Sixty thousand drones a year need a catch that shuts by itself when the battery slides home and opens with one finger from under the belly. Taking the middle of its channel as x 0, y 0 and heights from the ground, in mm, the channel runs along x, is 8.27 wide with its floor at z 9.75 and hold-downs at z 11.0 beyond x ±15.7, and the belly below has a slot 8.08 x 5.2 for the finger's part. The pack moves toward -y with its underside at z 12.5; its lug hangs to z 11.0 between x -6.3 and -3, has a 30° ramp in front and a square rear face at y 2.08, and bears on the catch with 4.4 N from the contacts, while a coil spring 3 across and 10.5 long as fitted pushes toward -x from a pier 2.9 wide at x 11.1 and may be squeezed by 4.

The catch slides at every battery change without grease, so it is moulded in acetal.

It is a plate 1 thick and 8 wide. At 38.2 long it stays under both hold-downs over its full 4 travel.

A bolt, 3 wide and 1.5 high, stands behind the lug's square face. Its rear flank is cut at 30° to ride on the ramp. The lug pushes it 3 aside, within the 4 available, and it then springs back.

A slot 3.4 wide, open at one end, lets the plate pass round the pier. A peg 6 long lies inside the coil and keeps it from buckling. The squeezed spring is 6.5 long, so the peg stops 0.5 short of the pier.

The finger's knob is 4 x 4, hollow with 0.9 walls, and reaches down to z 5.8. The ends of the belly's slot stop it both ways.

The model, in CadQuery:

```python
"""Battery lock."""

from math import radians, tan
import cadquery as cq

RIB_T = 0.9
DRAFT = 1
PACK_W = 30.4
PACK_UNDER = 12.5
LOCK_Z = 9.8
LOCK_T = 1
LOCK_W = 8
LOCK_TRAVEL = 4
KNOB, KNOB_Y, KNOB_Z = 4, (-2, 2), 5.8
BOLT_X, BOLT_W, BOLT_Y, BOLT_GAP, BOLT_RAMP = -4.5, 3, 2.1, 0.2, 30  # the lug's ramp pushes the bolt aside
COIL_D = 3
COIL_L = 10.5
RAIL_X = 11.7
RAIL_W = 1.1
COIL_X = RAIL_X - RAIL_W / 2 - COIL_L - 0.05
BAY_W = PACK_W + 0.6
BAY_WALL = 1.1


def slope(angle):
    return tan(radians(angle))


def rib(x0, x1, y0, y1, root, tip, draft=DRAFT):
    """An upright rib or pocket with these edges at its tip, that grows by the draft toward its root."""
    more = 2 * abs(tip - root) * slope(draft)
    return (
        cq.Workplane("XY", origin=((x0 + x1) / 2, (y0 + y1) / 2, root))
        .rect(abs(x1 - x0) + more, abs(y1 - y0) + more)
        .workplane(offset=tip - root)
        .rect(abs(x1 - x0), abs(y1 - y0))
        .loft(ruled=True)
    )


reach, knob_x, bolt_l = BAY_W / 2 + BAY_WALL + 0.5, -LOCK_TRAVEL / 2, LOCK_W / 2 - BOLT_Y

lock = (
    cq.Workplane("XY", origin=(-LOCK_TRAVEL / 2, 0, LOCK_Z))
    .box(2 * reach + LOCK_TRAVEL, LOCK_W, LOCK_T, centered=(True, True, False))
    .edges("|Z")
    .fillet(0.8)
)

# a fork with a peg holds the spring
coil = cq.Workplane("XY", origin=(COIL_X, 0, LOCK_Z))
fork = coil.box(reach, COIL_D + 0.4, LOCK_T, centered=(False, True, False))
peg = coil.slot2D(2 * (COIL_L - LOCK_TRAVEL - 0.5), 1.8).extrude(LOCK_T)
lock = lock.cut(fork).union(peg)

lock = lock.union(rib(knob_x - KNOB / 2, knob_x + KNOB / 2, *KNOB_Y, LOCK_Z, KNOB_Z, 0.5))
lock = lock.cut(
    rib(knob_x + RIB_T - KNOB / 2, knob_x + KNOB / 2 - RIB_T, KNOB_Y[0] + RIB_T, KNOB_Y[1] - RIB_T, LOCK_Z + LOCK_T, KNOB_Z + RIB_T, 0.5)
)

# bolt, with a flank that rides on the lug's ramp
bolt = (
    cq.Workplane("XY", origin=(BOLT_X - BOLT_W / 2, BOLT_Y, LOCK_Z + LOCK_T))
    .polyline([(0, 0), (BOLT_W, 0), (BOLT_W, bolt_l), (bolt_l * slope(BOLT_RAMP), bolt_l)])
    .close()
    .extrude(PACK_UNDER - BOLT_GAP - LOCK_Z - LOCK_T, taper=DRAFT)
)

result = lock.union(bolt)
```
